Under each motor of a spraying drone hangs a light rod with a spray nozzle at its end. A flexible silicone joint lets the rod give way when it is knocked. This part fixes that joint to the arm.

- Above: a flat pad 36 mm wide, with two M4 threads 14.5 mm either side of the rod's axis, in line with the arm.
- Below: the silicone joint, a sleeve with a 12.3 mm bore and 20 mm outside diameter. It grips over a length of 16 mm.
- An M3 bolt crosses the joint square to the arm, 7 mm from the end of whatever the joint grips. It holds the rod and sets the nozzle's direction.
- The M4 screws must be reachable with the joint in place.
- Chemical mist and daily washing. 800 a year.

A flat pad above and a round sleeve below suggest a disc with a spigot, which is lathe work. I turn it in one piece from 6061-T6 bar and anodise it against the spray.

The spigot is 12.7 mm in diameter, so the 12.3 mm silicone bore stretches over it. At 18 mm long it gives the joint its full 16 mm of grip and 2 mm to spare. A 1 mm chamfer starts the sleeve. The spigot stays solid, and a 3.1 mm cross hole 7 mm from its end takes the M3 bolt.

The disc is 37.5 mm across and 3 mm thick. Its two 4.5 mm holes sit 14.5 mm out, where a 7 mm screw head stays on the disc and clears the 20 mm joint by 1 mm. The three holes are drilled in a jig after turning.

The model, in CadQuery:

```python
"""Nozzle foot."""

import cadquery as cq

FOOT_D, FOOT_T, FOOT_SPIGOT, FOOT_SCREW = 38.1, 3, 18, 14.5
ROD_D = 12.7
BOOT_BOLT, BOOT_HOLE = 7, 3.1
CLEAR = {3: 3.4, 4: 4.5, 5: 5.5, 6: 6.6}
SIDES = (-1, 1)


def turned(points):
    """A solid of revolution about z from (radius, height) corners."""
    return cq.Workplane("XZ").polyline(points).close().revolve(360, (0, 0), (0, 1))


def foot_blank():
    r, end = ROD_D / 2, -FOOT_T - FOOT_SPIGOT
    return turned([(0, 0), (FOOT_D / 2 - 0.3, 0), (FOOT_D / 2 - 0.3, -FOOT_T), (r, -FOOT_T), (r, end + 1), (r - 1, end), (0, end)])


screw_holes = (
    cq.Workplane("XY")
    .pushPoints([(s * FOOT_SCREW, 0) for s in SIDES])
    .circle(CLEAR[4] / 2)
    .extrude(-FOOT_T)
)
boot_hole = (
    cq.Workplane("XZ", origin=(0, 0, BOOT_BOLT - FOOT_T - FOOT_SPIGOT))
    .circle(BOOT_HOLE / 2)
    .extrude(ROD_D, both=True)
)

result = foot_blank().cut(screw_holes).cut(boot_hole)
```
